Every laboratory machine we build has to show its type, supply ratings and safety notes for as long as it is in use, on the front of its control cabinet. The place is a flat steel door 1.5 mm thick, where four 3 mm rivets at the corners of a rectangle 112 mm wide and 108 mm high hold the sign; the door leaves 180 mm of width, and a lock's collar ends 25 mm above the upper rivets. It is wiped with ordinary cleaners, carries no load, must not have edges that catch a hand or cloth, and 30 are needed a year, each with its own serial number.

A sticker can peel or be swapped, and this text has to last as long as the machine. I use 1 mm aluminium, 5052-H32, anodised so that it stands up to cleaners and can be marked with each serial number.

The plate is 126 by 122 mm. That puts the rivets 7 mm from every edge, enough for their heads to sit fully on the sheet, and leaves the lock's collar 18 mm clear above. The four holes are 3.2 mm for 3 mm rivets, which also make the plate hard to remove unseen.

At 30 a year it is laser-cut, so no punching tool is needed. The corners have a 3 mm radius, and the blank is tumbled before anodising to take the sharpness off the cut edges. It is flat and plain, because the door behind it keeps it stiff.

The model, in CadQuery:

```python
"""Rating plate."""

import cadquery as cq

RATING = (126, 122)
RATING_T = 1
RATING_RIVETS = 7


def corners(w, h):
    return [(i * w / 2, j * h / 2) for i in (-1, 1) for j in (-1, 1)]


RATING_HOLES = corners(RATING[0] - 2 * RATING_RIVETS, RATING[1] - 2 * RATING_RIVETS)

plate = (
    cq.Workplane("XY")
    .rect(*RATING)
    .extrude(RATING_T)
    .edges("|Z")
    .fillet(3)
    .faces(">Z")
    .workplane(origin=(0, 0, RATING_T))
    .pushPoints(RATING_HOLES)
    .hole(2 * 1.6)
)

result = plate
```
